We need the sleeve that joins an ocean float's pressure hull to the base it stands on. Take the base's shoulder as z = 0. The hull's shoulder is at z = 280. Both have a spigot of 159.8 mm diameter, 16 mm long, reaching into your part, with six M5 tapped holes at 0, 60, 120 degrees and so on, at z = 8 and z = 272. Between the spigots a round plate of 159 mm diameter slides up and down by 140 mm, and your part guides it.

The space inside is flooded, and no air may stay under the upper spigot. Sea water to 2,000 m, two years. Setting the float down hard gives 1,500 N along the axis. Stay within the hull's 173 mm diameter, screw heads included. 60 a year.

The part carries no pressure, since water stands on both sides. It needs a smooth bore, no corrosion and little weight in water, and HDPE gives all three. It is turned to 170 mm outside and 160 mm bore, 280 mm long. The spigots then have 0.1 mm of play at the radius and the sliding plate 0.5 mm. A 0.5 mm chamfer leads the spigots in at both ends.

Twelve countersunk holes take M5 screws. The countersinks are 12.2 mm wide, so the heads sit under the round surface, and 1.65 mm of wall stays beneath each cone.

Six 12 mm vents stand between the screws, with their upper edges at z = 264, level with the upper spigot's underside. That is the highest point air can reach. The row of vents is also the weakest section: 1,500 N over 2,230 mm² is 0.7 MPa, so the 5 mm wall is ample.

CAD program (CadQuery, mm):

```python
"""Foot tube."""

import cadquery as cq

CLEAR = {3: 3.4, 4: 4.5, 5: 5.5, 6: 6.6, 8: 9}
SINK_D = 12.2  # takes an ISO 10642 M5 head, 0.5 under the round wall
TUBE_Z = 300
RETAIN_ANGLES = range(0, 360, 60)
RIM_H = 10
SKIRT_Z = -26
FOOT_D = 170
FOOT_WALL = 5
BASE_H = 10
FOOT_L = TUBE_Z - RIM_H - BASE_H
FOOT_SCREW_AT = 8
FOOT_LEAD = 0.5
VENT_D, VENT_ANGLES = 12, range(30, 360, 60)
VENT_Z = TUBE_Z + SKIRT_Z - BASE_H - VENT_D / 2  # right under the upper spigot, so that no air stays in the foot


def radial(angle, r, z):
    """A place on a round wall, its z pointing outward."""
    return cq.Location((0, 0, 0), (0, 0, 1), angle) * cq.Location((r, 0, z), (0, 1, 0), 90)


def sunk(d, sink_d, depth):
    """The room of a countersunk clearance hole, down from z = 0."""
    return (
        cq.Workplane("XZ")
        .polyline([(0, -depth), (d / 2, -depth), (d / 2, (d - sink_d) / 2), (sink_d / 2 + 1, 1), (0, 1)])
        .close()
        .revolve(360, (0, 0), (0, 1))
    )


tube = (
    cq.Workplane("XY")
    .circle(FOOT_D / 2)
    .circle(FOOT_D / 2 - FOOT_WALL)
    .extrude(FOOT_L)
    .faces("|Z")
    .edges(cq.selectors.RadiusNthSelector(0))
    .chamfer(FOOT_LEAD)
    .rotate((0, 0, 0), (0, 0, 1), 15)
)

screw = sunk(CLEAR[5], SINK_D, 8).val()
for a in RETAIN_ANGLES:
    for z in (FOOT_SCREW_AT, FOOT_L - FOOT_SCREW_AT):
        tube = tube.cut(cq.Workplane(obj=screw.moved(radial(a, FOOT_D / 2, z))))

vent = cq.Workplane("XY").circle(VENT_D / 2).extrude(-8).val()
for a in VENT_ANGLES:
    tube = tube.cut(cq.Workplane(obj=vent.moved(radial(a, FOOT_D / 2, VENT_Z))))

result = tube
```
